The generator on a mower's deck needs a cover against hands, branches and clippings. Its case is 110 mm across and 122 mm high, with its axis 48 mm behind the datum, a line across the deck, and it slides 18 mm forwards or backwards to tension a belt. A screw reaches it from the front, 12 mm above the deck, and cables enter from the front too. The engine's fuel tank, whose underside is 136 mm above the deck, ends 4 mm ahead of the datum, and track motors begin 190 mm either side of the centre line. The deck offers M6 threads 18 and 118 mm behind the datum, 145 mm either side. The cover carries only knocks and the engine's 50 Hz shaking. It must let cooling air in; 600 are made a year.

A sliding generator and a screw that must stay within reach rule out a closed box. The front wall therefore stops 130 mm above the deck, 8 mm over the generator. In mid-position the case already stands 7 mm out through this opening, which also admits air, cables and a spanner. It does not keep hands out: over 70 mm stay free on each side of the case. Nothing turns within reach, as the rotor is closed in and the belt runs under the deck, but the case gets hot, so a hot-surface sign is stuck on the cover's top. The rear wall, 138 mm behind the front, keeps 15 mm from the case when it is slid fully back.

Only knocks and shaking load the cover, so it is 1.52 mm DC01, cut by laser and bent: feet, ends, then sides. It is 260 mm wide and 211 mm high. Feet run out to 156 mm on each side, clear of the track motors, and take four bolts from above in 7 mm holes. The front corners stay open by about 3.7 mm, so each wall folds without touching the next; at the rear, the sides fold last and pass 0.3 mm ahead of the rear wall.

With open rear corners, the rear wall would hang 205 mm down from its top bend alone, and such a flap swings at 0.16 x 1.52 mm / (205 mm)² x 5170 m/s, about 30 Hz at most. The engine passes that on every run-up to 50 Hz, and at full speed its firing, on every second turn, comes close with 25 Hz. So both rear corners are closed to 0.4 mm: below the bends, the edges of rear and side walls reach 2.3 mm further out, towards each other, and are stitch-welded down to the rear wall's lower edge. Held on three sides, the wall starts to swing only at about 70 Hz.

The part in CadQuery (millimetres):

```python
"""Generator cover. The origin lies on the datum, midway across, in the deck's top face; x runs to the rear, z up.

HOUSING_X, HOUSING_Z, DECK_Z and the bolts' x count from the machine's origin: there the datum is at x = 162 and the deck at z = 216.
"""

import cadquery as cq

THIN = 1.52
THIN_R = 1.6
CLEAR = {4: 4.5, 5: 5.5, 6: 7, 8: 9, 10: 11, 12: 13}  # clearance holes
SIDES = (-1, 1)
DECK_Z = 216
HOUSING_X, HOUSING_Y, HOUSING_Z, HOUSING_FOOT = (162, 300), 130, 427, 26  # generator cover
HOUSING_BOLTS = [(x, s * (HOUSING_Y + 15)) for x in (180, 280) for s in SIDES]

GENERATOR_H = 122

top, foot, length, gap = HOUSING_Z - DECK_Z, HOUSING_Y + HOUSING_FOOT, HOUSING_X[1] - HOUSING_X[0], THIN + THIN_R + 1
inner_y = HOUSING_Y - THIN
outer_r = THIN_R + THIN  # outside of a bend

# feet, sides and top
hat = (
    cq.Workplane("YZ", origin=(gap, 0, 0))
    .moveTo(foot, THIN)
    .lineTo(HOUSING_Y + THIN_R, THIN)
    .tangentArcPoint((-THIN_R, THIN_R))
    .lineTo(HOUSING_Y, top - outer_r)
    .tangentArcPoint((-outer_r, outer_r))
    .lineTo(-HOUSING_Y + outer_r, top)
    .tangentArcPoint((-outer_r, -outer_r))
    .lineTo(-HOUSING_Y, THIN + THIN_R)
    .tangentArcPoint((-THIN_R, -THIN_R))
    .lineTo(-foot, THIN)
    .lineTo(-foot, 0)
    .lineTo(-HOUSING_Y - THIN_R, 0)
    .tangentArcPoint((outer_r, outer_r))
    .lineTo(-inner_y, top - outer_r)
    .tangentArcPoint((THIN_R, THIN_R))
    .lineTo(HOUSING_Y - outer_r, top - THIN)
    .tangentArcPoint((THIN_R, -THIN_R))
    .lineTo(inner_y, outer_r)
    .tangentArcPoint((outer_r, -outer_r))
    .lineTo(foot, 0)
    .close()
    .extrude(length - 2 * gap)
)

# rear, top and front
ends = (
    cq.Workplane("XZ", origin=(0, HOUSING_Y - gap, 0))
    .moveTo(length, 6)
    .lineTo(length, top - outer_r)
    .tangentArcPoint((-outer_r, outer_r))
    .lineTo(outer_r, top)
    .tangentArcPoint((-outer_r, -outer_r))
    .lineTo(0, GENERATOR_H + 8)
    .lineTo(THIN, GENERATOR_H + 8)
    .lineTo(THIN, top - outer_r)
    .tangentArcPoint((THIN_R, THIN_R))
    .lineTo(length - outer_r, top - THIN)
    .tangentArcPoint((THIN_R, -THIN_R))
    .lineTo(length - THIN, 6)
    .close()
    .extrude(2 * (HOUSING_Y - gap))
)

edge, height = THIN + 0.3, top - gap - 6  # below the bends, the rear corners close to 0.4 and are stitch-welded
rear = cq.Workplane("XY", origin=(length - THIN, 0, 6)).box(
    THIN, 2 * (HOUSING_Y - edge), height, centered=(False, True, False)
)
corners = (
    cq.Workplane("XY", origin=(length - gap, 0, 6))
    .pushPoints([(0, s * (HOUSING_Y - THIN / 2)) for s in SIDES])
    .box(gap - edge, THIN, height, centered=(False, True, False))
)

cover = (
    hat.union(ends)
    .union(rear)
    .union(corners)
    .copyWorkplane(cq.Workplane("XY", origin=(0, 0, THIN)))
    .pushPoints([(x - HOUSING_X[0], y) for x, y in HOUSING_BOLTS])
    .hole(CLEAR[6], THIN)
)

# a hot-surface sign is stuck on the top
result = cover
```
